This hollow body joins the legs, arms, eyes and drive of a toy robot (100,000 a year); a child pushes each joint home with about 40 N. From the chest's face (y 0), middle plane (x 0) and shoulder axis (z 0), legs with 3.0 mm sockets sit at x ±15, at y 13.2, z −24.4 and y 4.2, z −19.2; eye pins of 2.6 mm pass at x ±5.4, z 23.6; and a 3.6 mm lever pin enters each shoulder 6.5 mm deep from x ±22.1 at y 5.5, z 0, its 22° wide tongue (radius 4.3 to 5.75 mm, nib at 3.9) swinging 17° between stops with a click midway. A plate closes the back at y 14.4 with 3.4 mm pins at z 9.2 and −15, and with four snap arms, 3 mm wide, that catch in the side walls at y 4.85, two at z 18 in the head and two at z −10.4 in the chest. The plate also carries the drive's latch, whose two thumb tabs (z 8.5 to 13.1) reach out through the head's sides to x ±12 and are pressed down 0.7 mm to open it. The drive's 4.5 mm bar swings up from behind to y 19.8, z 17, between flanks 18.3 mm apart, and must rise no further.

So many joints on one light shell call for injection-moulded ABS.

- **Shell:** 1.5 mm walls, 30 mm wide at the chest and 18 mm at the head, which leaves 0.15 mm to each flank of the drive. It is open behind, so one slide cores the hollow and the gaps between the ears, while the mould parts on the middle plane.
- **Hip pins:** cores of 2.96 mm with four crush ribs, 3.2 mm over them. The ribs are only 1.7 mm long, to keep the push within a child's strength.
- **Shoulders:** the stops stand 39° apart, which is the tongue's 22° plus 17° of travel. A ridge of 4.2 mm radius midway lifts the nib by 0.3 mm and gives the click.
- **Drive bar:** a seat open to the rear lets the bar swing in, and the rigid jaw above it stops the rise.
- **Back:** two tubes take the plate's pins, and four windows in the side walls take its snap arms.

CAD program (CadQuery, mm):

```python
"""Torso."""

from math import cos, radians, sin, tan
import cadquery as cq

DRAFT = 0.8
WALL = 1.5
CRUSH = 0.2
FINE_RIB_D, RIB_L = 0.3, 1.7  # what a child pushes together has finer and shorter ribs
LEAD = 0.3  # lead-in on pins; sockets have 0.2
SEAT = 3.0  # long sockets are parallel for this length and drafted beyond it
SHOULDER = (5.5, 77.0)
AXLE = (34.8, 84.2)
LEVER_TILT = 17  # from level (weak beat) to the stop (strong beat)
TORSO_DEPTH = 16.0
CHEST_X, CHEST_BOTTOM, CHEST_TOP = 15.0, -27.0, 2.0
HEAD_X, HEAD_TOP = 9.0, 22.0
SHOULDER_X, SHOULDER_TOP, SHOULDER_STEP, SOCKET_D = 22.1, 6.3, 0.35, 7.4
EAR_X, EAR_TOP, EAR_YS = (2.1, 8.4), 28.4, (0.0, 5.9)
EAR_HOLE, EAR_PIN_D = (5.4, 23.6), 2.6
NOSE_Z, NAVEL_Z, BACK_PIN_D = 9.2, -15.0, 3.4
LATCH_Z, LATCH_TRAVEL = (8.5, 13.1), 0.7  # the thumb tabs, and how far they are pressed down
HIP_PINS, HIP_PIN_D, HIP_PIN_L = ((13.2, -24.4), (4.2, -19.2)), 3.0, 4.4
BACK_Y = 14.4
SNAPS = ((HEAD_X, 18.0), (CHEST_X, -10.4))  # the back plate's snap arms, behind the eyes and the legs
SNAP_W = 3.0
SNAP_WINDOW = (2.6, 5.0)
BAR_D = 4.5
FRONT_BAR = (-15.0, 9.8)
PIVOT_D = 3.6
PIVOT_END = 15.6
TUBE_END = 20.6
TONGUE_R = (4.3, 5.75)
TONGUE_SPREAD = 11
NIB_R, DETENT, DETENT_X = 3.9, 0.3, 14.6  # the tongue's nib clicks over a ridge on the socket
SIDES = (1, -1)


def polar(r, angle, origin=(0, 0)):
    return origin[0] + r * cos(radians(angle)), origin[1] + r * sin(radians(angle))


BAR_Y = AXLE[0] + FRONT_BAR[0]


def outline(*corners):
    """A polygon; a third number rounds that corner."""
    sketch = cq.Sketch().polygon([c[:2] for c in (*corners, corners[0])])
    for c in corners:
        if len(c) > 2 and c[2]:
            nearest = cq.selectors.NearestToPointSelector((c[0], c[1], 0))
            sketch = sketch.vertices(nearest).fillet(c[2]).reset()
    return sketch


def rect(u0, u1, v0, v1, r=0):
    return outline((u0, v0, r), (u1, v0, r), (u1, v1, r), (u0, v1, r))


def both_sides(corners):
    """The whole outline from its right half."""
    return [*corners, *[(-u, v) for u, v in corners[::-1]]]


def prism(sketch, axis, start, end, draft=0):
    """The sketch drawn along an axis. It narrows by the draft."""
    if axis == "x":
        return cq.Workplane("YZ", origin=(start, 0, 0)).placeSketch(sketch).extrude(end - start, taper=draft)
    return cq.Workplane("XZ", origin=(0, start, 0)).placeSketch(sketch).extrude(start - end, taper=draft)


def disc(at, d, axis, start, end, draft=0):
    """A round prism, which narrows by the draft."""
    way = 1 if end > start else -1
    length = abs(end - start)
    if axis == "x":
        base, direction = cq.Vector(start, *at), cq.Vector(way, 0, 0)
    else:
        base, direction = cq.Vector(at[0], start, at[1]), cq.Vector(0, way, 0)
    if draft:
        solid = cq.Solid.makeCone(d / 2, d / 2 - length * tan(radians(draft)), length, base, direction)
    else:
        solid = cq.Solid.makeCylinder(d / 2, length, base, direction)
    return cq.Workplane(obj=solid)


def sector(at, r, start_angle, end_angle, start, end, draft):
    """A drafted wedge of a disc along x, blunt towards its centre."""
    inner = PIVOT_D / 2 + 1
    wedge = outline(polar(inner, start_angle, at), polar(r + 4, start_angle, at),
                    polar(r + 4, end_angle, at), polar(inner, end_angle, at))
    return prism(wedge, "x", start, end, draft).intersect(disc(at, 2 * r, "x", start, end, draft))


def pin(body, at, d, start, end, grip, rib_d=FINE_RIB_D):
    """A push pin for a socket of diameter d: a drafted core, and crush ribs as far as grip."""
    body = body.union(disc(at, d - 0.04, "x", start, end, 0.6).faces(">X").edges().chamfer(LEAD))
    for angle in range(0, 360, 90):
        rib = disc(polar((d + CRUSH - rib_d) / 2, angle, at), rib_d, "x", start, grip)
        body = body.union(rib.faces(">X").edges().chamfer(min(0.2, rib_d / 3)))
    return body


def socket(body, at, d, axis, start, end, knee, lead=0.2):
    """A parallel hole with a lead-in at its start, drafted from the knee on."""
    return (
        body.cut(disc(at, d, axis, start, knee))
        .cut(disc(at, d, axis, knee, end, DRAFT))
        .cut(disc(at, d + 2 * lead, axis, start, start + (lead if end > start else -lead), 45))
    )


def detent_tooth(crest, root):
    """A blunt tooth at the radius crest above a pivot; root is how much further out its foot lies."""
    return outline(*both_sides([(0.15, crest), (0.15 + abs(root) * tan(radians(40)), crest + root)]))


def torso_rooms():
    """What is cored from behind: the hollow, the way between the jaws, and the gaps between the ears."""
    chest, head, floor = CHEST_X - WALL, HEAD_X - WALL, CHEST_BOTTOM + WALL
    gap = both_sides([(EAR_X[0], HEAD_TOP), (EAR_X[0], EAR_TOP - 1.6), (EAR_X[0] + 0.5, EAR_TOP - 0.6),
                      (EAR_X[0] + 1.8, EAR_TOP + 0.1), (EAR_X[0] + 1.8, EAR_TOP + 1)])
    return [prism(rect(-chest, chest, floor, CHEST_TOP - WALL), "y", TORSO_DEPTH, WALL, DRAFT),
            prism(rect(-head, head, floor, HEAD_TOP - WALL), "y", TORSO_DEPTH, WALL, DRAFT),
            prism(rect(-head, head, 0, HEAD_TOP + 1), "y", TORSO_DEPTH, BAR_Y + 5),
            prism(outline(*gap), "y", TORSO_DEPTH, -1),
            prism(rect(-EAR_X[0], EAR_X[0], CHEST_BOTTOM - 4, CHEST_BOTTOM), "y", TORSO_DEPTH, -1)]


pivot, bar_z = (SHOULDER[0], 0), AXLE[1] - SHOULDER[1] + FRONT_BAR[1]
seat, shoulder = BAR_D / 2 + 0.03, SHOULDER_TOP - SHOULDER_STEP

# chest, head and the plate of the shoulders
torso = prism(rect(0, TORSO_DEPTH, CHEST_BOTTOM, CHEST_TOP), "x", 0, CHEST_X, 0.6)
torso = torso.union(prism(outline((0, CHEST_BOTTOM), (2.2, CHEST_BOTTOM), (2.2, SHOULDER_TOP), (0, SHOULDER_TOP, 1.4)), "x", 0, CHEST_X, 0.6))
jaw_z = LATCH_Z[1] + 0.45
for sketch in (
    rect(0, TORSO_DEPTH, 0, HEAD_TOP),
    outline((0, jaw_z), (BAR_Y - 0.1, jaw_z, 0.4), (BAR_Y - 0.1, HEAD_TOP), (0, HEAD_TOP)),
    outline((0, bar_z), (BAR_Y + 2.4, bar_z), (BAR_Y + 2.4, HEAD_TOP, 0.8), (0, HEAD_TOP)),
):
    torso = torso.union(prism(sketch, "x", 0, HEAD_X, 0.6))
# the gusset's slope runs on into the upright plate
slope_end = (pivot[0] - 4.5 * (pivot[0] - 1.6) / 4, 4.5)
for sketch in (
    outline((SHOULDER_STEP, -1.2), (1.6, -1.2), (1.6, shoulder), (SHOULDER_STEP, shoulder, 1.0)),
    outline((SHOULDER_STEP, -1.2), (pivot[0], -1.2), pivot, slope_end, (SHOULDER_STEP, slope_end[1])),
):
    torso = torso.union(prism(sketch, "x", HEAD_X - 1, SHOULDER_X, 0.6))

# shoulder socket, with the lever's stops (the strong beat in front, the weak beat behind) and the detent's ridge between them
torso = torso.union(disc(pivot, SOCKET_D + 0.1, "x", HEAD_X - 1, SHOULDER_X, 0.6))
for angles in ((90 + LEVER_TILT + TONGUE_SPREAD, 148), (40, 90 - TONGUE_SPREAD)):
    torso = torso.union(sector(pivot, TONGUE_R[1] - 0.1, *angles, HEAD_X - 1, TUBE_END - 0.3, 0.6))
ridge = prism(detent_tooth(NIB_R + DETENT, -0.7), "x", HEAD_X - 1, DETENT_X)
torso = torso.union(ridge.rotate((0, 0, 0), (1, 0, 0), LEVER_TILT / 2).translate((0, *pivot)))
torso = socket(torso, pivot, PIVOT_D, "x", SHOULDER_X, PIVOT_END, knee=SHOULDER_X - SEAT)

# ears above, tabs below, and the rib on the chest
for y in EAR_YS:
    torso = torso.union(prism(rect(y, y + WALL, HEAD_TOP - 1, EAR_TOP), "x", 0, EAR_X[1], 0.6))
ear_corner = prism(rect(EAR_X[1] - 2.4, HEAD_X, EAR_TOP - 2.4, EAR_TOP + 1), "y", -1, TORSO_DEPTH)
torso = torso.cut(ear_corner.cut(disc((EAR_X[1] - 2.41, EAR_TOP - 2.46), 4.8, "y", -1, TORSO_DEPTH)))
torso = torso.union(prism(rect(0, WALL, CHEST_BOTTOM - 2.4, CHEST_BOTTOM + 1), "x", 0, EAR_X[1], 0.6))
torso = torso.union(prism(rect(-1.2, 0.5, -6.0, 1.0), "x", 0, 1.5))

# a guard before the latch's thumb tab, and the notch whose floor stops that tab
torso = torso.union(prism(rect(10.3, 11.6, LATCH_Z[0] + 0.3, LATCH_Z[1] + 0.9, 0.3), "x", HEAD_X - 1, HEAD_X + 3, 0.6))
torso = torso.cut(prism(rect(BACK_Y - 0.2, TORSO_DEPTH + 1, LATCH_Z[0] - LATCH_TRAVEL, LATCH_Z[1] + 0.2), "x", HEAD_X + 1, HEAD_X - WALL - 1))

# an open seat for the gearbox's upper bar, under a rigid jaw
torso = torso.cut(disc((BAR_Y, bar_z), 2 * seat, "x", HEAD_X + 1, HEAD_X - WALL - 1))
mouth = outline((BAR_Y, bar_z - 1), (BAR_Y + 3, bar_z - 1), (BAR_Y + 3, bar_z + seat + 0.7), (BAR_Y + 1.5, bar_z + seat), (BAR_Y, bar_z + seat))
torso = torso.cut(prism(mouth, "x", HEAD_X + 1, HEAD_X - WALL - 1))

# windows for the back plate's snap arms
for x, z in SNAPS:
    torso = torso.cut(prism(rect(*SNAP_WINDOW, z - SNAP_W / 2 - 0.2, z + SNAP_W / 2 + 0.2), "x", x + 1, x - WALL - 1))
for at in HIP_PINS:
    torso = pin(torso, at, HIP_PIN_D, CHEST_X - 1, CHEST_X + HIP_PIN_L, grip=CHEST_X + RIB_L)

torso = torso.union(torso.mirror("YZ"))
torso = torso.cut(prism(rect(-1.3, 0, -5.0, 0.0), "x", -1.6, -0.2))
for room in torso_rooms():
    torso = torso.cut(room)

# two tubes take the back plate's pins; the upper one shows as the nose
for z, floor in ((NOSE_Z, -1), (NAVEL_Z, WALL + 0.4)):
    torso = torso.union(disc((0, z), BACK_PIN_D + 2.4, "y", WALL - 0.2, BACK_Y, DRAFT))
    torso = socket(torso, (0, z), BACK_PIN_D, "y", BACK_Y, floor, knee=BACK_Y - SEAT)
for side in SIDES:
    torso = torso.cut(disc((side * EAR_HOLE[0], EAR_HOLE[1]), EAR_PIN_D, "y", -1, TORSO_DEPTH))

result = torso
```
